- Job: close the service opening over a treadmill's drive motor. Staff may step on it.
- Datum: centre of the opening's half-round front, on the top face of the flat steel lid around it.
- Opening: radius 265 at the front, then straight sides to 135 behind the datum.
- Lid: M4 threads at 275 either side, 160 behind; and at 137.5 either side, 238.2 ahead. It ends 199 behind. It is 5 mm thick and rests on beams whose inner faces lie 320 either side. Between them its strip behind the opening hangs free, 3 mm above the treadmill's running belt.
- A 3 mm thick plastic cover lies on the lid. Its window has a radius of 286 and straight sides, and is open to the rear.
- Load: a 135 kg person on one foot, in the middle.
- Opened for service only, with a tool. 60 a year.

The panel is a flat plate that must feel solid underfoot, so stiffness sets its thickness. Taken as a round plate of 265 mm radius, 8 mm steel sags about 0.5 mm under 1,325 N, and 5 mm steel would sag about 2 mm. At 3 mm it would sag about 5 mm, even with the stiffness that a plate gains as it dishes.

It is laser-cut from S235 and painted dark grey. The outline follows the window with 1 mm of gap: radius 285, straight sides, and a rear edge 198 mm behind the datum. It overlaps the lid by 20 mm round the front and sides and by 63 mm at the rear, so the lid takes the load at the front and sides, and the screws only hold the panel down.

The rear edge is what asks for 8 mm. The lid's 64 mm strip there hardly holds the panel up: with a 5 mm panel, under 1,325 N at the middle of the rear edge, panel and strip would bend about 7 mm, and the belt runs 3 mm below. At 8 mm they bend about 2 mm, which leaves about 1 mm over the belt. The panel takes M4 x 12 screws, which end inside the lid, clear of the belt.

Four 4.5 mm holes match the M4 threads. The top stands 5 mm above the plastic cover.

The model, in FreeCAD:

```python
"""Nose panel. The hatch over the motor and its belt.

The origin lies on the floor, 760 behind the brief's datum and 195 below it; +y points to the rear.
"""

import math
import FreeCAD as App
import Part
from FreeCAD import Vector

SIDES = (1, -1)
CLEAR = {3: 3.4, 4: 4.5, 5: 5.5, 6: 6.6, 8: 9, 10: 11, 12: 13.5, 16: 17.5}  # clearance holes by thread
BASE_TOP = 190
NOSE_Y = -760
SEAM_Y = -560
LID_T = 5
PANEL_R = 285
PANEL_T = 8  # at 5, a step on the rear edge would press the lid's strip onto the running belt
HATCH_R = 265


def polar(r, degrees, middle=(0, 0)):
    return middle[0] + r * math.cos(math.radians(degrees)), middle[1] + r * math.sin(math.radians(degrees))


def holes(shape, points, d, span):
    """Cuts holes along Z over a span."""
    low, high = span
    return shape.cut([Part.makeCylinder(d / 2, high - low, Vector(x, y, low)) for x, y in points])


def nose_plan(r, rear, z):
    left, right = Vector(-r, NOSE_Y, z), Vector(r, NOSE_Y, z)
    sides = Part.makePolygon([left, Vector(-r, rear, z), Vector(r, rear, z), right])
    nose = Part.Arc(right, Vector(0, NOSE_Y - r, z), left).toShape()
    return Part.Face(Part.Wire(sides.Edges + [nose]))


HATCH_SCREWS = [p for s in SIDES for p in ((s * (HATCH_R + 10), SEAM_Y - 40), polar(HATCH_R + 10, s * 30 - 90, (0, NOSE_Y)))]

span = (BASE_TOP + LID_T, BASE_TOP + LID_T + PANEL_T)
part = nose_plan(PANEL_R, SEAM_Y - 2, span[0]).extrude(Vector(0, 0, PANEL_T))
part = holes(part, HATCH_SCREWS, CLEAR[4], span)

result = part
Part.show(result)
```
